A toy robot's chest glows when a 5 mm lamp behind it flashes. This part closes the chest window and spreads that light.

- Datum: robot's centre line x = 0, floor z = 0, front is −y.
- The window is cut straight along y through a curved wall 1.7 mm thick, whose foremost point is at y −31. Its corners are (±12.3, 70.7), (±25.8, 88.6) and (±18.8, 100.6), each rounded to a radius of 3 mm.
- Three 2 mm pegs point backward from the wall at (±21.5, 78) and (0, 103.6). Their ends will be headed over to 3.4 mm, with the heads bearing at y −21.
- The lamp shines forward at x 0, z 91.7.
- Moving parts behind, 9.4 mm across, reach y −24.4; their centre is at x 13 and travels from z 70 to 78.
- Children must not be able to pull it out from the front.
- It should look blue and deep, with a raised middle.
- 200,000 a year.

The lamp asks for a clear material and the children for a tough one, so it is moulded in blue polycarbonate.

The lens goes in from behind. A flange 1.3 mm thick reaches 2 mm past the window all round, so a pull from the front bears on the wall and not on the pegs. The part that fills the window has 0.1 mm of gap a side and stands 0.2 mm proud, which hides small differences in the wall.

Inside a 3 mm border the middle stands another 0.5 mm proud. The back is hollowed to follow the front, which leaves 1.5 mm at the border and 2 mm in the middle. A solid block would sink and cool slowly.

Each peg has an eye 6 mm across with a 2.25 mm hole. A short pillar behind it ends flat at y −21, so all three heads are formed at one level although the chest is curved.

The model, in CadQuery:

```python
"""Chest lens."""

import math
import cadquery as cq

FRONT = -1
SHELL = 1.7
STAKE_D = 2
GLASS_T = 1.3
TORSO_RIM = [(17, 39.5, 25), (41.5, 57.5, 5), (37.5, 116.5, 10)]
CHEST_CROWN, CHEST_Y = [(2.5, 63, 6), (6, 68, 6), (5.5, 90, 5)], 31
LENS = [(12.3, 70.7, 3), (25.8, 88.6, 3), (18.8, 100.6, 3)]
LENS_BORDER, LENS_FIELD = 3, 0.5  # its middle stands proud of its border
LENS_PEGS, LENS_PAD_Y = [(21.5, 78), (-21.5, 78), (0, 103.6)], -21


def both(half):
    """A symmetric outline from its right half, given from bottom to top."""
    return half + [(-x, z, r) for x, z, r in half[::-1] if x]


def bends(outline, soften=0):
    """Each corner with the ways into it and out of it, and the length that its radius takes from each side; soften lengthens that toward the most."""
    for a, b, c in zip(outline[-1:] + outline[:-1], outline, outline[1:] + outline[:1]):
        corner = cq.Vector(b[0], b[1])
        into, out = corner - cq.Vector(a[0], a[1]), cq.Vector(c[0], c[1]) - corner
        most = 0.49 * min(into.Length, out.Length)
        taken = min(b[2] * math.tan(into.getAngle(out) / 2), most)
        yield corner, into.normalized(), out.normalized(), most - (most - taken) * math.exp(-soften)


def inset(outline, by):
    """The outline moved inward."""
    moved = []
    for (corner, u, v, _), (_, _, r) in zip(bends(outline), outline):
        p = corner + cq.Vector(-u.y - v.y, u.x + v.x) * (by / (1 + u.dot(v)))
        moved.append((p.x, p.y, r and max(r - by * math.copysign(1, u.cross(v).z), 0.3)))
    return moved


def block(outline, start, end):
    """A prism of the outline from start back to end, with one radius at all its corners."""
    return (
        cq.Workplane("XZ", origin=(0, start, 0))
        .polyline([(x, z) for x, z, _ in outline])
        .close()
        .extrude(start - end)
        .edges("|Y")
        .fillet(outline[0][2])
    )


def pegs(d, start, end):
    """Round pins, d across, at all the pegs of the lens."""
    return cq.Workplane("XZ", origin=(0, start, 0)).pushPoints(LENS_PEGS).circle(d / 2).extrude(start - end)


def closed_spline(poles):
    """A smooth closed cubic curve, drawn toward its poles."""
    points = [
        (a + b * 4 + c) * (1 / 6)
        for a, b, c in zip(poles, poles[1:] + poles[:1], poles[2:] + poles[:2])
    ]
    tangent = (poles[2] - poles[0]) * 0.5
    edge = cq.Edge.makeSpline(
        points + points[:1],
        tangents=[tangent, tangent],
        parameters=[float(k) for k in range(len(points) + 1)],
        scale=False,
    )
    return cq.Wire.assembleEdges([edge])


def chest(by=0, full=0.85, knee=0.99, soft=4, steps=6):
    """A sculpted half body, lofted from its rim in the parting face to a flat crown, with draft all the way up.
    full: 0.7 is an ellipse, 2 nearly square. knee under 1 leaves a crease round the crown.
    soft: how fast the corners round off on the way up. by: so far under the skin; such a body starts a little behind the parting face."""
    rim, crown = both(TORSO_RIM), both(CHEST_CROWN)
    low, top = inset(rim, by), inset(crown, by / 2)
    lean = 0.035 * CHEST_Y / min(math.dist(p[:2], q[:2]) for p, q in zip(rim, crown))
    behind, wires = 0.6 * max(by, 0), []
    for t in (k / steps for k in range(steps + 1)):
        a, b, c = (1 - t) ** 2, 2 * full * t * (1 - t), t * t
        share, rise = (b * lean + c) / (a + b + c), (b * knee + c) / (a + b + c)
        poles = [[], []]
        for outline, points in zip((low, top), poles):
            for corner, u, v, taken in bends(outline, soft * share):
                points += [
                    corner - u * taken,
                    corner - u * (0.57 * taken),
                    corner + v * (0.57 * taken),
                    corner + v * taken,
                ]
        level = FRONT * (rise * (CHEST_Y - by + behind) - behind)
        section = [p + (q - p) * share for p, q in zip(*poles)]
        wires.append(closed_spline([cq.Vector(p.x, level, p.y) for p in section]))
    return cq.Workplane(obj=cq.Solid.makeLoft(wires))


outline = both(LENS)

# The round pads behind the glass widen toward the front
pad_h = LENS_PAD_Y + 40
pad_r = 4.6 / 2
pads = cq.Workplane("XY").newObject(
    [
        cq.Solid.makeCone(
            pad_r,
            pad_r + pad_h * math.tan(math.radians(1)),
            pad_h,
            cq.Vector(x, LENS_PAD_Y, z),
            cq.Vector(0, FRONT, 0),
        )
        for x, z in LENS_PEGS
    ]
)

# The pattern that spreads the light is etched in the mould's core, and not drawn
lens = chest(SHELL + 0.05).intersect(block(inset(outline, -2), -5, -40).union(pegs(6, -5, -40)))
lens = lens.union(chest(-0.2).intersect(block(inset(outline, 0.1), -5, -40)))
lens = lens.union(chest(-0.2 - LENS_FIELD).intersect(block(inset(outline, LENS_BORDER), -5, -40)))
lens = lens.cut(chest(SHELL + GLASS_T + 0.05).cut(pads))
lens = lens.cut(chest(GLASS_T).intersect(block(inset(outline, GLASS_T + 0.1), -4, -40)))
lens = lens.cut(pegs(STAKE_D + 0.25, -10, -40))

result = lens
```
